- Springy arm that carries the moving contact of one relay pole between two fixed contacts, with up to 10 A through it.
- Held in a plastic carrier, 8.3 mm long, which is moulded round it. The carrier must not slip.
- Contact: a double-faced rivet, shank 2 mm, heads 4 mm, centred 12.9 mm ahead of the carrier.
- At rest the contact is pushed back about 0.16 mm by the normally closed contact and must press on it with 0.28 N.
- Switched, it is pushed back 0.24 mm by the normally open contact and must press with 0.4 N.
- A plastic deck lies 3.1 mm beyond the contact's centre; a barrier stands 4.5 mm to one side.
- Behind the carrier, a flexible 0.75 mm² lead arrives lengthwise and is welded on.
- Quantity: 1,000,000 a year.

Both force figures ask for about 1.7 N/mm at the contact. Phosphor bronze springs well and still conducts. At 4.8 x 0.3 mm with 12.9 mm free, the stiffness is 3 × 110,000 × 0.0108 / 12.9³ = 1.66 N/mm. At 0.4 N the root sees 0.4 × 12.9 / 0.072 = 72 MPa, low for this alloy. The full section is 1.4 mm², or 7 A/mm².

A slight kink 1 mm ahead of the carrier aims the blade at the normally closed contact. It measures 1° in place and 0.8° more when free, and this extra gives the rest force.

The tip ends 2.4 mm past the contact's centre, 0.7 mm short of the deck, with clipped corners. Plastic flows through a 1.6 mm hole in the held length and locks the blade in the carrier. Beside the hole 0.96 mm² is left, so the current reaches 10 A/mm² there, over a short length.

The tail folds back on itself, with a slot 1.3 mm wide through the bend. The strands enter there and are welded inside the fold. A multi-slide press blanks and bends it all.

The part in build123d (millimetres):

```python
"""Blade, as it stands in the relay at rest. x counts from the relay's base: the contact's centre is at 14.3, and the
carrier holds the blade from 27.2 to 35.5. The underside of the part in the carrier is z = 0. The strands of the lead are welded in the fold of its tail."""

from build123d import *

SIDES = (1, -1)  # the two edges of the blade
RIVET_X = 32
CONTACT_X = 14.3
BLADE_W = 4.8
BLADE_T = 0.3
BLADE_TIP, BLADE_CLIP, BLADE_X1 = 2.4, 1, 39
FOLD_X, FOLD_R, FOLD_SLOT = 36.5, 0.6, 1.3
FOLD_ROOT = BLADE_X1 - FOLD_R - BLADE_T
KINK_X = 26.2
KINK = 1  # degrees, pressed back by the normally closed contact; the press must form 1.8
KINK_R = 5
ANCHOR_D = 1.6  # the carrier is moulded through this hole
SHANK_D = 2
SHANK_HOLE = SHANK_D + 0.1
TIP = Pos(KINK_X, 0, BLADE_T / 2) * Rot(0, KINK, 0) * Pos(CONTACT_X - KINK_X, 0, 0)

tip, radius = TIP * Pos(-BLADE_TIP, 0, 0), FOLD_R + BLADE_T / 2
low, high = (FOLD_ROOT, BLADE_T / 2), (FOLD_ROOT, BLADE_T / 2 + 2 * radius)
with BuildPart() as blade:
    with BuildSketch(Plane.XZ):
        with BuildLine():
            FilletPolyline((tip.position.X, tip.position.Z), (KINK_X, BLADE_T / 2), low, radius=KINK_R + BLADE_T / 2)
            TangentArc(low, high, tangent=(1, 0))
            Line(high, (FOLD_X, high[1]))
        trace(line_width=BLADE_T)
    extrude(amount=BLADE_W / 2, both=True)
    with Locations((FOLD_ROOT, 0)):
        Box(2, FOLD_SLOT, 4, align=(Align.MIN, Align.CENTER, Align.CENTER), mode=Mode.SUBTRACT)
    with Locations(*[tip * Pos(0, side * BLADE_W / 2) * Rot(0, 0, 45) for side in SIDES]):
        Box(BLADE_CLIP * 2 ** 0.5, BLADE_CLIP * 2 ** 0.5, 1, mode=Mode.SUBTRACT)
    with Locations(TIP):
        Cylinder(SHANK_HOLE / 2, 1, mode=Mode.SUBTRACT)
    with Locations((RIVET_X, 0)):
        Cylinder(ANCHOR_D / 2, 1, mode=Mode.SUBTRACT)

result = blade.part
```
